This hollow shaft carries motor, tool and clamping springs in a 24,000 rpm milling spindle. Positions are in mm behind its front face.

- Tool: ISO20 socket, 7:24, 22.225 mm at the front face; runout at most 0.003 mm. Side load 200 N, 22 mm ahead.
- Bearings: 30 mm bore at 23 to 53, M30x1 nut ahead; 20 mm bore at 184 to 208, M20x1 nut behind.
- Rotor: 23 mm bores, shrunk on at 70 to 160; 0.88 N m.
- Gripper: 12.95 mm across, at 40.2 to 96.2 when clamped, fingers held shut. Moved 4 mm forward, its 3 mm claws must spread 1.2 mm a side. With no tool it stops 1.5 mm further back.
- Springs: 15 mm discs on 15.25 mm seats, 100.5 to 218.9, pushing forward with 1,690 N round an 8.1 mm drawbar.
- Behind: an 18 mm collar comes forward to 229.9.
- 1,500 a year.

Runout decides how it is made: turned from 20MnCr5, case-hardened, then taper and journals ground in one holding. The threads stay soft.

A 35 mm collar stops the front bearings, which go on from the front. Behind it the outside steps down to 23.03 and 20.002 mm, so rotor and rear bearings go on from behind. Bending by the side load in the 23 mm step is 9,570 / 1,077 = 9 MPa.

Inside, a 13 mm bore keeps the fingers shut. A 16 mm recess gives the claws 1.5 mm a side when they move forward, and its 45° flanks close them again.

A web with an 8.5 mm hole carries the springs on one face and stops the gripper on the other. It is 2.8 mm thick: 1,690 / (π × 13 × 2.8) = 15 MPa in shear.

The springs run in a 15.3 mm bore. At 229 mm long, the shaft ends 0.9 mm short of the collar.

CAD program (FreeCAD, mm):

```python
"""Shaft."""

import FreeCAD as App
import Part
from FreeCAD import Vector

EDGE = 0.3
SHRINK = 0.03
NOSE_THREAD = (30, 1)
TAIL_THREAD = (20, 1)
RELIEF = 2.5
FRONT = (30, 47, 9, 36)  # 71906, back to back: they take the cutting thrust one way and the release force the other
REAR = (20, 37, 9, 26)  # 71904, in tandem, sprung rearward
FRONT_Z, FRONT_GAP, REAR_Z, REAR_GAP = 23, 12, 184, 6
FRONT_ROWS, REAR_ROWS = (FRONT_Z, FRONT_Z + FRONT[2] + FRONT_GAP), (REAR_Z, REAR_Z + REAR[2] + REAR_GAP)
COLLAR_Z, LOCKNUT_Z = FRONT_ROWS[1] + FRONT[2], REAR_ROWS[1] + REAR[2]
COLLAR_D = 35
JOURNAL_FIT = 0.002  # journals are paired with the bore marked on each bearing
NOSE_THREAD_L = 12
JACKET_Z = 62
CORE_Z = 80
ROTOR_BORE = 23
RING_L = 5
GAUGE_D = 22.225
TAPER = 7 / 24
OVERRUN = 1.5
SHAFT_L, GRIP_BORE, GUIDE_BORE, STACK_BORE, RECESS_D, RECESS_Z = 229, 13, 8.5, 15.3, 16, (35.5, 39.7)
RAMP = (RECESS_D - GRIP_BORE) / 2  # 45 degree flanks that shut the fingers
GRIPPER_Z = 40.2
GRIPPER_L = 56
STEP_Z = GRIPPER_Z + GRIPPER_L + OVERRUN  # stops the drawbar when no holder is in
STACK_Z = 103.5
SPRING_SEAT_L = 3
SPRING_SEAT_Z, TAIL_Z = STACK_Z - SPRING_SEAT_L, LOCKNUT_Z - 0.5


def section(*points):
    """Half section through the axis, from (diameter, z) corners."""
    corners = [Vector(d / 2, 0, z) for d, z in points]
    return Part.Face(Part.makePolygon(corners + corners[:1]))


def turned(*rows):
    """Revolves rows of (diameter, z) or (diameter, from, to)."""
    points = [(d, z) for d, *places in rows for z in places]
    profile = section((0, points[0][1]), *points, (0, points[-1][1]))
    return profile.revolve(Vector(0, 0, 0), Vector(0, 0, 1), 360)


def rims(shape, *corners):
    """The circular edges at these (diameter, z) corners."""
    circles = [e for e in shape.Edges if isinstance(e.Curve, Part.Circle)]
    return [e for e in circles for d, z in corners
            if abs(2 * e.Curve.Radius - d) + (e.Curve.Center - Vector(0, 0, z)).Length < 1e-3]


def root(thread):
    """Diameter of the relief behind an outside thread."""
    return thread[0] - 1.4 * thread[1]


front, rear, seat = FRONT[0] + JOURNAL_FIT, REAR[0] + JOURNAL_FIT, ROTOR_BORE + SHRINK
journal, step, tail, floor = NOSE_THREAD_L + RELIEF, CORE_Z - 2 * RING_L, TAIL_Z, SPRING_SEAT_Z
body = turned(
    (NOSE_THREAD[0], 0, NOSE_THREAD_L), (root(NOSE_THREAD), NOSE_THREAD_L, journal), (front, journal, COLLAR_Z),
    (COLLAR_D, COLLAR_Z, JACKET_Z), (FRONT[0], JACKET_Z + 2.5, step), (seat, step, REAR_Z), (rear, REAR_Z, tail),
    (root(TAIL_THREAD), tail, tail + RELIEF), (TAIL_THREAD[0], tail + RELIEF, SHAFT_L))
bore = turned(
    (GAUGE_D, 0), (GRIP_BORE, (GAUGE_D - GRIP_BORE) / TAPER, RECESS_Z[0] - RAMP), (RECESS_D, *RECESS_Z),  # ISO20 socket
    (GRIP_BORE, RECESS_Z[1] + RAMP, STEP_Z), (GUIDE_BORE, STEP_Z, floor), (STACK_BORE, floor, SHAFT_L))
shaft = body.cut(bore)
shaft = shaft.makeChamfer(0.7, rims(shaft, (NOSE_THREAD[0], 0), (TAIL_THREAD[0], SHAFT_L)))
shaft = shaft.makeChamfer(EDGE, rims(shaft, (seat, REAR_Z)))

result = shaft
Part.show(result)
```
